This part closes the rod end of a 16 mm bore air cylinder, guides the rod and mounts the cylinder. Distances run from its front mounting face.

- Ahead: M16x1.5 for a 3 mm plate and 5 mm nut.
- Behind: the barrel, 16 mm inside and 17.2 mm outside, ends at 13 mm. Its last 2.5 mm can be rolled inward by up to 0.8 mm.
- House a 14 x 1 O-ring, a 6 x 8 x 10 bush, and a 6 x 10 x 3.6 rod seal whose wiper stands out 0.7 mm.
- Flats on the 5.97 mm rod come back to 16.5 mm ahead and must miss the wiper.
- Hold a stop pad: foot 13 mm across and 1.5 mm high, with a 13.6 x 0.8 mm bead; head underside at 20 mm.
- One M5 side port, for an 8 mm fitting seat and 5 mm stud.
- Loads: 740 N outward; 1.5 MPa proof.
- Stay within a 28 mm circle. 50,000 a year.

Turning from aluminium 6061-T6 bar suits a round part with so many concentric seats, and gives sound metal for the air seals. Spigot and bush seat are cut in one chucking, so the rod runs true to the barrel. Clear anodising protects the surface.

The 7 mm spigot has a tapered groove for the rolled tube, then the O-ring groove. Its end recess is undercut to hold the pad's bead. On the steep step of the tapered groove, 740 N over about 16.5 mm² is 45 MPa.

The nose is 17 mm long. Its seal groove starts 2 mm inside the mouth, which puts the wiper 15.7 mm ahead of the mounting face, 0.8 mm short of the rod's flats. A 2 mm web separates seal and bush.

Behind the bush, an 8.5 mm bore carries air round the rod from the port. The body is 22 mm across, with a flat 10 mm above the axis that is wide enough for the fitting.

The part in OpenSCAD (millimetres):

```openscad
// Front cap.

$fn = 96;
eps = 0.01;

BARREL_D = 17.2;
BAND_L = 2.5;  // rolled band
BAND_SINK = 0.8;  // how far it sinks at the tube's end
STEP_L = 0.4;  // the roller's edge, where the band begins
STEP_SINK = 0.35;
LEAD_ANGLE = 20;  // of the lead-ins on spigot and bush seat
CAP_D = 22;
FRONT_L = 13;
SEAT_D = BARREL_D;  // ring that the barrel ends on
SEAT_L = 0.7;
EDGE = 0.2;  // edge break
BOSS_D = 16;
BOSS_L = 17;
BOSS_CHAMFER = 1;
SPIGOT_D = 15.97;  // the middle of 16 f8
SPIGOT_L = 7;
SPIGOT_LEAD = 0.6;
ORING_GROOVE_D = 14.5;
ORING_GROOVE_W = 1.5;
ORING_GROOVE_AT = 3.3;  // from the barrel's end
FLAT_AT = 10;  // port flat above the axis
PORT_D = 5;
PORT_CORE = 4.2;
PORT_DEPTH = 7;  // a fitting's stud of 4 or 5 stays in full thread
PORT_MOUTH = 5.2;
FRONT_PORT = 7.5;
MOUTH_D = 8.4;  // keeps the wiping lip behind the rod's flats
MOUTH_L = 2;
SEAL_GROOVE_D = 10;
SEAL_GROOVE_L = 3.8;
WEB_D = 7;  // between seal and bush
WEB_L = 2;
BUSH_D = 8;
BUSH_L = 10;
AIR_BORE_D = 8.5;  // air passes round the rod
LEAD_IN = 0.3;  // chamfer at the mouths of bores
PAD_FOOT_D = 13;  // its foot stands in a recess
PAD_SEAT = 1.5;
BEAD_D = 13.6;  // snaps into an undercut
BEAD_H = 0.8;
BUSH_DEPTH = MOUTH_L + SEAL_GROOVE_L + WEB_L;  // from the nose mouth

// The half section of a groove or a plain ring.
module ring_section(inner_d, outer_d, start, length) {
    translate([inner_d / 2, start])
        square([(outer_d - inner_d) / 2, length]);
}

// A face of the rolled band that is at this radius before rolling; z runs from the barrel's end.
function band_outline(radius) = [
    [radius - BAND_SINK, 0],
    [radius - STEP_SINK, BAND_L - STEP_L],
    [radius, BAND_L]
];

// The threaded nose, from its end to the shoulder at z = 0.
function nose_outline() =
    let (r = BOSS_D / 2)
    [[r - BOSS_CHAMFER, -BOSS_L], [r, -BOSS_L + BOSS_CHAMFER], [r, 0]];

// A cap's body, from its shoulder to the seat ring.
function body_outline(length) =
    let (r = CAP_D / 2, face = length - SEAT_L)
    [
        [r - EDGE, 0], [r, EDGE],
        [r, face - EDGE], [r - EDGE, face],
        [SEAT_D / 2, face], [SEAT_D / 2, length]
    ];

// A cap's spigot, from the seat ring to its face: the groove for the rolled band, the land and the lead-in.
function spigot_outline(length) =
    let (r = SPIGOT_D / 2, end = length + SPIGOT_L)
    [
        for (p = band_outline(r)) [p[0], length + p[1]],
        [r, end - SPIGOT_LEAD],
        [r - SPIGOT_LEAD * tan(LEAD_ANGLE), end]
    ];

// The undercut recess for an impact pad, from the spigot's face at z = end down to its floor.
function pad_recess_outline(end) =
    let (r = PAD_FOOT_D / 2, floor_z = end - PAD_SEAT)
    [
        [r + LEAD_IN, end], [r, end - LEAD_IN],
        [r, floor_z + BEAD_H], [BEAD_D / 2, floor_z + BEAD_H],
        [BEAD_D / 2, floor_z]
    ];

// The port flat with its edge breaks, as a cutter across the body.
module port_flat(length) {
    face = length - SEAT_L;
    rotate([90, 0, 90])
        linear_extrude(CAP_D + 2, center = true)
            polygon([
                [FLAT_AT - EDGE - eps, -eps],
                [FLAT_AT, EDGE],
                [FLAT_AT, face - EDGE],
                [FLAT_AT - EDGE - eps, face + eps],
                [CAP_D / 2 + 1, face + eps],
                [CAP_D / 2 + 1, -eps]
            ]);
}

// The port's countersink, thread and core hole, from the flat to the axis.
module port(port_at) {
    translate([0, FLAT_AT, port_at])
        rotate([90, 0, 0])
            rotate_extrude()
                polygon([
                    [0, -eps],
                    [PORT_MOUTH / 2 + eps, -eps],
                    [PORT_D / 2, (PORT_MOUTH - PORT_D) / 2],
                    [PORT_D / 2, PORT_DEPTH],
                    [PORT_CORE / 2, PORT_DEPTH],
                    [PORT_CORE / 2, FLAT_AT],
                    [0, FLAT_AT]
                ]);
}

// The cap before the rod's bore is cut. Origin: the shoulder; the spigot points to +z, the port to +y.
module cap_blank(length, boss, port_at) {
    end = length + SPIGOT_L;
    difference() {
        rotate_extrude()
            difference() {
                polygon([
                    [0, -BOSS_L],
                    each boss,
                    each body_outline(length),
                    each spigot_outline(length),
                    [0, end]
                ]);
                ring_section(ORING_GROOVE_D, CAP_D, length + ORING_GROOVE_AT, ORING_GROOVE_W);
                polygon([
                    [-eps, end + eps],
                    [PAD_FOOT_D / 2 + LEAD_IN, end + eps],
                    each pad_recess_outline(end),
                    [-eps, end - PAD_SEAT]
                ]);
            }
        port_flat(length);
        port(port_at);
    }
}

// The front cap's bore from the nose to the web, before the seal's groove is cut.
function mouth_outline() =
    let (r = MOUTH_D / 2, web = -BOSS_L + MOUTH_L + SEAL_GROOVE_L)
    [[r + LEAD_IN, -BOSS_L], [r, -BOSS_L + LEAD_IN], [r, web], [WEB_D / 2, web]];

// The front cap's bore from the web to the pad's recess: shoulder, seat, lead-in and air bore.
function bush_seat_outline() =
    let (
        floor_z = -BOSS_L + BUSH_DEPTH,
        lead = (AIR_BORE_D - BUSH_D) / 2 / tan(LEAD_ANGLE)
    )
    [
        [WEB_D / 2, floor_z], [BUSH_D / 2, floor_z],
        [BUSH_D / 2, floor_z + BUSH_L],
        [AIR_BORE_D / 2, floor_z + BUSH_L + lead],
        [AIR_BORE_D / 2, FRONT_L + SPIGOT_L]
    ];

// The rod's bore with the seal's groove.
module rod_bore() {
    rotate_extrude() {
        polygon([
            [0, -BOSS_L - eps],
            [MOUTH_D / 2 + LEAD_IN, -BOSS_L - eps],
            each mouth_outline(),
            each bush_seat_outline(),
            [0, FRONT_L + SPIGOT_L]
        ]);
        ring_section(WEB_D, SEAL_GROOVE_D, -BOSS_L + MOUTH_L, SEAL_GROOVE_L);
    }
}

difference() {
    cap_blank(FRONT_L, nose_outline(), FRONT_PORT);
    rod_bore();
}
```
